A gearmotor's short shaft must drive a wheel that sits well outboard of it, on a small tracked robot. Distances are outward from the gearbox's mounting face.
- Shaft: plastic, 5.4 mm, 3.7 mm over two flats, flats from 1 to 9 mm, where it ends. A 2 mm hole in its end takes a screw.
- A collar round the shaft, 7.2 mm across, reaches 0.8 mm.
- A fixed board from 0 to 3 mm has a 12 mm hole round the shaft.
- The wheel has a hexagon socket from 22 mm to its floor at 27 mm. It is 12.2 mm across flats at the mouth and 12.0 mm at the floor.
- A 2.5 mm screw along the axis pulls the wheel toward the shaft.
- When the track jams: 0.23 N m, with 9.3 N of pull on the wheel about 30 mm out. Weight adds 4.6 N there.
- No rocking on the shaft. 40,000 a year.

The narrow flats decide the material. Over 7.1 mm of full contact, 0.23 N m presses on their edges at about 13 MPa, and the socket must not loosen. Zinc holds that, and die casting gives the socket, hexagon and hollow in one shot. Tumbling cleans the casting.

The piece is 25.5 mm long, from 1.5 to 27 mm, so it clears the collar by 0.7 mm and ends on the wheel's floor. Its socket is 7.5 mm deep and only 0.02 mm over the shaft's size. The shaft's end seats on a 3 mm floor, and the screw draws the two together.

The body is 11 mm across and tapers toward the nose, which turns in the board's hole with 0.8 mm to spare. The last 5 mm is a 12 mm hexagon. A 2.7 mm screw hole passes through the floor, and beyond it the core is hollow, 5 mm at the mouth.

The model, in build123d:

```python
"""Coupling. Drawn from the end that goes on the shaft, 1.5 mm out from the gearbox's mounting face, with Z outward.
Sizes named _X run from the robot's middle, where that face is at 49. The socket's flats carry the torque; the hub screw draws its floor on to the shaft's end."""

from math import radians, tan
from build123d import *

DRAFT = 1
SLOPE = tan(radians(DRAFT))
HUB_FLOOR = 2
HUB_HOLE = 2.7
JOINT_X = 78  # where the wheel's two halves meet, HUB_FLOOR beyond the floor of its socket
BOSS_X = 71
COUPLING_D, COUPLING_HEX = 11, 12
COUPLING_X = 50.5
COUPLING_LENGTH = JOINT_X - HUB_FLOOR - COUPLING_X
COUPLING_HEX_LENGTH = JOINT_X - HUB_FLOOR - BOSS_X  # all of it lies in the wheel's socket
SOCKET_PLAY, SOCKET_FLOOR, SOCKET_LEAD = 0.02, 3, 0.4  # a push fit on the TT output shaft, whose end seats on the floor
COUPLING_CORE = (5, 4.2)  # the hollow round the hub screw, at its mouth and its bottom
PLATE_X = 49
BOX_FACE = 9.4
GEARBOX_X = PLATE_X - BOX_FACE
SHAFT_D = 5.4
SHAFT_FLATS = 3.7
SHAFT_HALF = 18.4
SOCKET_DEPTH = GEARBOX_X + SHAFT_HALF - COUPLING_X


def outline(points, plane=Plane.XZ):
    """A closed polygon on a plane; on XZ it is the half section of a round piece."""
    with BuildSketch(plane) as sketch:
        with BuildLine():
            Polyline(*points, close=True)
        make_face()
    return sketch.sketch


def flat_sided(d, flats, plane):
    """The section of the shaft's flatted end: a circle between two flats."""
    with BuildSketch(plane) as sketch:
        Circle(d / 2)
        Rectangle(d + 1, flats, mode=Mode.INTERSECT)
    return sketch.sketch


def hexagon(across, z):
    with BuildSketch(Plane.XY.offset(z)) as sketch:
        RegularPolygon(across / 2, 6, major_radius=False)
    return sketch.sketch


r, body, floor = COUPLING_D / 2, COUPLING_LENGTH - COUPLING_HEX_LENGTH, SOCKET_DEPTH + SOCKET_FLOOR
nose, (mouth, bottom), lead = r - SLOPE * body, COUPLING_CORE, 2 * SOCKET_LEAD
d, flats = SHAFT_D + SOCKET_PLAY, SHAFT_FLATS + SOCKET_PLAY
with BuildPart() as coupling:
    extrude(hexagon(COUPLING_HEX, body), COUPLING_HEX_LENGTH, taper=DRAFT)
    revolve(outline([(0, body), (r + 2, body), (r + 2, COUPLING_LENGTH - 2), (r, COUPLING_LENGTH), (0, COUPLING_LENGTH)]),
            Axis.Z, mode=Mode.INTERSECT)
    revolve(outline([(0, 0), (nose - 0.5, 0), (nose, 0.5), (r, body), (0, body)]), Axis.Z)
    extrude(flat_sided(d, flats, Plane.XY), SOCKET_DEPTH, mode=Mode.SUBTRACT)
    loft([flat_sided(d + lead, flats + lead, Plane.XY), flat_sided(d - lead, flats - lead, Plane.XY.offset(lead))], mode=Mode.SUBTRACT)
    revolve(outline([(0, SOCKET_DEPTH), (HUB_HOLE / 2, SOCKET_DEPTH), (HUB_HOLE / 2 + 0.1, floor), (bottom / 2, floor + 0.7),
                     (mouth / 2, COUPLING_LENGTH), (0, COUPLING_LENGTH)]), Axis.Z, mode=Mode.SUBTRACT)

result = coupling.part
```
